We need a cover that closes a belt housing and also carries the actuator's rear pivot. Take the inner face as z = 0, z outward, and the screw axis as x = 0.

It sits in an opening 160 x 80, corners R5.5, 10 deep, with its middle at x = 40. Six M4 cap screws with 7 mm sealing washers, 1 thick, enter at x = −34.5, 47.6 and 114.5, y = ±34.5; nothing there may stand proud. The pivot is an M12 rod end on the screw axis: eye centre at z = 47, shank tip at z = 3, thread starting at z = 26, with a 6 mm lock nut.

Inside, the screw's end turns at z = −6.5, within a pulley hollow 54 wide whose rim reaches z = −2.5.

Load is 1,600 N, push and pull. Keep out splashes. Fitters must be able to get it out again from a flush seat. 500 a year.

The rod end decides the shape. A 10 mm plate would hold only 7 mm of its shank, so a 24 mm boss rises 8 outside and 5 inside, where it dips into the pulley's hollow and stays 1.5 clear of the screw. In those 23 mm the thread is blind: 18 deep, in a core hole of 21. I drill that short and mill its bottom flat, since a common drill's point is 3 mm long and would pierce the floor. The shank engages 15 and bottoms after 3 more, and 2 mm of floor keeps it off the turning screw.

I mill it from 6061, with seal groove, outline and screw holes in one set-up. The rim has 0.1 play a side and a groove for a 1.5 mm O-ring. Behind a 5 mm land it is relieved by 0.4 so that it can't wedge. Two blind M5 threads, placed evenly about the middle, draw it out square.

Screw seats 5 deep hold washer and head flush. A pocket of 80 x 54 x 6, away from the eye, saves about 70 g.

The model, in CadQuery:

```python
"""Housing cover. Its inner face lies on z = 0. It carries the rear rod end in a blind thread, in line with the screw."""

import math
import cadquery as cq

LEAD_IN = 0.5
PITCH = {3: 0.5, 4: 0.7, 5: 0.8, 6: 1, 12: 1.75}
CLEAR = {3: 3.4, 4: 4.5, 5: 5.5, 6: 6.6, 8: 9, 10: 11}
DRILL_PAST = 3  # pitches that a tap drill goes past its thread
SEAL_DEPTH = 1.15
SEAL_WIDTH = 2
CENTRES = 79.4
HOUSING_L = 164
HOUSING_W = 84
HOUSING_MID = (HOUSING_L - HOUSING_W) / 2
RIM = 2
COVER_T, COVER_PLAY, COVER_EDGE, COVER_SEAL_AT = 10, 0.1, 7.5, 2
COVER_LAND, COVER_RELIEF = 5, 0.4  # behind its land the rim is relieved, so that it can't wedge
COVER_BOSS_D, INNER_BOSS_H, OUTER_BOSS_H = 24, 5, 8
EYE_TAP_L, EYE_CORE_D, EYE_CORE_L = 18, 10.2, 21  # the rear rod end's thread is blind
COVER_POCKET, COVER_POCKET_AT, COVER_POCKET_DEPTH = (80, 54, 11), 68, 6  # length, width, corner
COVER_SEAT_D, COVER_SEAT_DEPTH = 7.5, 5
DRAW_THREAD, DRAW_DEPTH, DRAW_AT = 5, 5, (20, 33)  # two blind threads about its middle; screws through a strap across the housing draw it out square
EYE_THREAD = 12
MOTOR_PCD = 90
MOTOR_HOLE = MOTOR_PCD / 2 * math.sqrt(0.5)
COVER_ROW = HOUSING_W / 2 - COVER_EDGE
COVER_BOSSES = ((-COVER_ROW, 4.5), (CENTRES - MOTOR_HOLE, 7.5), (2 * HOUSING_MID + COVER_ROW, 9.5))  # place, radius
COVER_HOLES = [(x, side * COVER_ROW) for x, _ in COVER_BOSSES for side in (1, -1)]
DRAW_HOLES = [(HOUSING_MID + side * DRAW_AT[0], side * DRAW_AT[1]) for side in (1, -1)]


def cover_slab(inset, bottom, top):
    """A slab with the outline of the opening in the housing's back, drawn in by inset."""
    return (
        cq.Workplane("XY", origin=(HOUSING_MID, 0, bottom))
        .rect(HOUSING_L - 2 * (RIM + inset), HOUSING_W - 2 * (RIM + inset))
        .extrude(top - bottom)
        .edges("|Z")
        .fillet(COVER_EDGE - RIM - inset)
    )


# The rim: lead-in, seal groove, land and relief
cover = (
    cover_slab(COVER_PLAY, 0, COVER_SEAL_AT)
    .faces("<Z")
    .edges()
    .chamfer(LEAD_IN)
    .union(cover_slab(SEAL_DEPTH, COVER_SEAL_AT, COVER_SEAL_AT + SEAL_WIDTH))
    .union(cover_slab(COVER_PLAY, COVER_SEAL_AT + SEAL_WIDTH, COVER_LAND))
    .union(cover_slab(COVER_PLAY + COVER_RELIEF, COVER_LAND, COVER_T))
)

pocket_l, pocket_w, pocket_r = COVER_POCKET
pocket = (
    cq.Workplane("XY", origin=(COVER_POCKET_AT, 0, 0))
    .rect(pocket_l, pocket_w)
    .extrude(COVER_POCKET_DEPTH)
    .edges("|Z")
    .fillet(pocket_r)
)
cover = cover.cut(pocket)

# The boss and the rod end's blind thread
boss_top = COVER_T + OUTER_BOSS_H
boss = (
    cq.Workplane("XY", origin=(0, 0, -INNER_BOSS_H))
    .circle(COVER_BOSS_D / 2)
    .extrude(INNER_BOSS_H + boss_top)
)
eye_bore = (
    cq.Workplane("XZ")
    .polyline([
        (0, boss_top - EYE_CORE_L),
        (EYE_CORE_D / 2, boss_top - EYE_CORE_L),
        (EYE_CORE_D / 2, boss_top - EYE_TAP_L),
        (EYE_THREAD / 2, boss_top - EYE_TAP_L),
        (EYE_THREAD / 2, boss_top - LEAD_IN),
        (EYE_THREAD / 2 + LEAD_IN, boss_top),
        (0, boss_top),
    ])
    .close()
    .revolve(360, (0, 0), (0, 1))
)
cover = cover.union(boss).cut(eye_bore)

# Screw holes and draw threads, from the outer face
cover = (
    cover.copyWorkplane(cq.Workplane("XY", origin=(0, 0, COVER_T)))
    .pushPoints(COVER_HOLES)
    .cboreHole(CLEAR[4], COVER_SEAT_D, COVER_SEAT_DEPTH)
    .pushPoints(DRAW_HOLES)
    .hole(DRAW_THREAD, DRAW_DEPTH)
    .pushPoints(DRAW_HOLES)
    .hole(DRAW_THREAD - PITCH[DRAW_THREAD], DRAW_DEPTH + DRILL_PAST * PITCH[DRAW_THREAD])
)

result = cover
```
